The outlet of a vacuum pump is a 100 mm hole in the underside of its base, and a welded stainless elbow of 104 mm pipe with a 2 mm wall hangs from it. Design the piece that joins the pipe to the base, vacuum-tight and removable. Around the hole's centre the base has an O-ring recess from 107 to 116.4 mm across and four M6 threads on a 130 mm circle, 60 degrees to either side of the outlet's line, front and back; the rim of another flange passes 74 mm from that centre, the elbow turns sideways with its axis 72 mm below the base, and one is needed for each of 200 pumps a year.

A flat ring does this job: its upper face closes the O-ring's recess, and its lower side holds the pipe. The 100 mm bore matches the hole and the pipe, so no step narrows the outlet.

The ring is 146 mm across. That supports the 10 mm screw heads on their 130 mm circle and stays 1 mm clear of the neighbouring rim. The 6.6 mm screw holes leave 3.5 mm of flat face outside the O-ring's recess.

Of the 12 mm thickness, the lower 4 mm is a socket, 104.5 mm across, which centres the pipe for welding. The other 8 mm stays solid behind the sealing face. There is 8 mm between the screw heads and the pipe. The screws lie 56 mm to either side of the outlet's line, beyond the pipe's 52 mm radius, so a key reaches them from below.

It is turned from 304, which welds directly to the stainless pipe, and then drilled.

The model, in CadQuery:

```python
"""Elbow flange."""

import cadquery as cq

CLEAR = {3: 3.4, 4: 4.5, 5: 5.5, 6: 6.6, 8: 9, 10: 11}

PIPE_D, PIPE_BORE, PIPE_SOCKET, PIPE_PLAY = 104, 100, 4, 0.5
ELBOW_FLANGE_D = 146
ELBOW_FLANGE_T = 12

flange = (
    cq.Workplane("XY")
    .circle(ELBOW_FLANGE_D / 2)
    .extrude(-ELBOW_FLANGE_T)
    .edges("%CIRCLE")
    .chamfer(0.5)
    .faces(">Z")
    .workplane(origin=(0, 0, 0))
    .hole(PIPE_BORE)
    .polarArray(130 / 2, 60, 360, 2)
    .hole(CLEAR[6])
    .polarArray(130 / 2, 120, 360, 2)
    .hole(CLEAR[6])
    .faces("<Z")
    .workplane(origin=(0, 0, -ELBOW_FLANGE_T))
    .hole(PIPE_D + PIPE_PLAY, PIPE_SOCKET)
)

result = flange
```
